This beam carries the sideways-moving carriage of a take-out robot; 300 are needed a year. All distances are from the pedestal's axis. Below, M10 screws come up 85 mm either side of the centre line, at 108 mm behind and at 130, 318, 506 and 694 mm out, into loose nut bars 20 x 10 mm; the support ends 745 mm out. On top lie two size 20 rails, 160 mm apart, from 160 mm behind to 1,595 mm out, with M5 screws every 60 mm into loose tapped strips 15 x 6 mm. Two belt clamps, 66 and 1,576 mm out on the centre line, each need four M5 threads at 20 x 42 mm. Trays and switch flags are screwed to one side with M5, and an earth wire with M4. The 88 kg carriage runs to 1,344 mm out and twists the beam with 420 N m. The hall is dusty, with oil mist.

Twist governs, so the section must be closed. I take hollow section of S235, 220 x 110 x 6 mm, sawn to 1,765 mm. That is not a usual stock size, so it is rolled to order: 300 beams take 530 m, or 16 t, a year. Over the 600 mm past the support it turns 420,000 x 600 / (80,000 x 1.87 x 10⁷) = 0.17 mrad. Bending there is small: 865 x 600³ / (3 x 210,000 x 8.1 x 10⁶) = 0.04 mm.

Such tube is neither flat nor straight enough for rails. It may bow by 0.15% of its length, or 2.6 mm, and seats 2 mm deep would then not clean up, so it is first straightened to within 1 mm. Two seats, 22 mm wide and 2 mm deep, are milled along the top, each with a shoulder on its inner side for the rail to lie against. That leaves 4 mm of wall, too little for a good M5 thread, so the rail holes are 5.5 mm clearance holes and the strips inside take the screws. The clamps stand on the full 6 mm wall and get M5 threads in it, as do the parts on the side; the earth wire gets an M4 thread there. Three 8.5 mm holes through roof and floor drain the tube, and hold it down on the mill's table. Once the beam is mounted, the support covers the one 200 mm out, and the other two drain it.

CAD program (CadQuery, mm):

```python
"""Traverse beam."""

import cadquery as cq


def grid(xs, ys):
    return [(x, y) for x in xs for y in ys]


def pair(half, middle=0):
    return (middle - half, middle + half)


def row(first, pitch, count):
    return [first + k * pitch for k in range(count)]


CLEAR = {3: 3.4, 4: 4.5, 5: 5.5, 6: 6.6, 8: 9, 10: 11, 16: 18}  # ISO 273 medium
GUIDE_W = 20
RAIL_PITCH = 60
OVERTRAVEL = 5
CLAMP_SCREW_PITCH = 20
CLAMP_ACROSS = 42


def rail_holes(length):
    count = int((length - 30) // RAIL_PITCH) + 1
    return row(-(count - 1) * RAIL_PITCH / 2, RAIL_PITCH, count)


BEAM_Z = 275
BEAM_BOLT_X, BEAM_BOLT_Y = 85, [108, *row(-130, -188, 4)]
BEAM_W, BEAM_H, BEAM_R, BEAM_NEAR, BEAM_FAR = 220, 110, 10, -1600, 165
BEAM_WALL = 6
BEAM_DRAIN_D, BEAM_DRAINS = 8.5, row(-200, -600, 3)  # under the belt; they also hold the beam on the mill's table
BEAM_MID = BEAM_Z + BEAM_H / 2
RAIL_X, RAIL_SEAT, RAIL_SEAT_W, TRAVERSE_RAIL_L = 80, 2, 22, 1755  # the seats are milled below what the straightened section still bows and twists
RAIL_Y = (BEAM_NEAR + BEAM_FAR) / 2
TRAVERSE_RANGE = (-1325, OVERTRAVEL)
TRAVERSE_CLAMPS = (-1576, -66)
TRAY_NEAR = -1590
TRAY_SCREWS, TRAY_SCREW_Z = row(TRAY_NEAR + 40, 220, 4), 305
SADDLE_Y = (-380, 40)
FLAG_SCREW_Z = 360
SWITCH_X = 128
HOME_SWITCH_AT = (SWITCH_X, -40)
ZONE_CAM_SCREWS = row(-1300, 230, 4)
FLAG_Y = [HOME_SWITCH_AT[1] + y for y in (0, TRAVERSE_RANGE[0] + OVERTRAVEL)]
SIDE_SCREW_PITCH = 24
SIDE_SCREWS = grid(TRAY_SCREWS + [y for at in SADDLE_Y for y in pair(SIDE_SCREW_PITCH / 2, at)], [TRAY_SCREW_Z])
SIDE_SCREWS += grid([y for at in FLAG_Y for y in pair(SIDE_SCREW_PITCH / 2, at)], [FLAG_SCREW_Z])
BEAM_EARTH = (105, 345)  # M4 thread for the earth wire, on the side with the trays


def bar(width, height, radius):
    """A round-cornered bar over the full length of the beam."""
    return (
        cq.Workplane("XZ", origin=(0, BEAM_FAR, 0))
        .rect(width, height)
        .extrude(BEAM_FAR - BEAM_NEAR)
        .edges("|Y")
        .fillet(radius)
    )


def rods(plane, origin, points, d, length):
    return cq.Workplane(plane, origin=origin).pushPoints(points).circle(d / 2).extrude(length)


top, side = BEAM_H / 2, BEAM_W / 2
on_top, on_bottom, on_side = (0, 0, top), (0, 0, -top), (side, 0, 0)

inside = bar(BEAM_W - 2 * BEAM_WALL, BEAM_H - 2 * BEAM_WALL, BEAM_R - BEAM_WALL)
beam = bar(BEAM_W, BEAM_H, BEAM_R).cut(inside)

# rail seats, each with a shoulder on its inner side
shoulder = RAIL_X - GUIDE_W / 2
seats = (
    cq.Workplane("XY", origin=on_top)
    .pushPoints(grid(pair(shoulder + RAIL_SEAT_W / 2), [RAIL_Y]))
    .rect(RAIL_SEAT_W, BEAM_FAR - BEAM_NEAR)
    .extrude(-RAIL_SEAT)
)
beam = beam.cut(seats)

rail_points = grid(pair(RAIL_X), [RAIL_Y + y for y in rail_holes(TRAVERSE_RAIL_L)])
beam = beam.cut(rods("XY", on_top, rail_points, CLEAR[5], -BEAM_WALL))

clamp_points = grid(pair(CLAMP_ACROSS / 2), [y for at in TRAVERSE_CLAMPS for y in pair(CLAMP_SCREW_PITCH / 2, at)])
beam = beam.cut(rods("XY", on_top, clamp_points, 5, -BEAM_WALL))

beam = beam.cut(rods("XY", on_bottom, grid(pair(BEAM_BOLT_X), BEAM_BOLT_Y), CLEAR[10], BEAM_WALL))

side_points = [(y, z - BEAM_MID) for y, z in SIDE_SCREWS + grid(ZONE_CAM_SCREWS, [FLAG_SCREW_Z])]
beam = beam.cut(rods("YZ", on_side, side_points, 5, -BEAM_WALL))
beam = beam.cut(rods("YZ", on_side, [(BEAM_EARTH[0], BEAM_EARTH[1] - BEAM_MID)], 4, -BEAM_WALL))

beam = beam.cut(rods("XY", on_top, grid([0], BEAM_DRAINS), BEAM_DRAIN_D, -BEAM_H))

result = beam
```
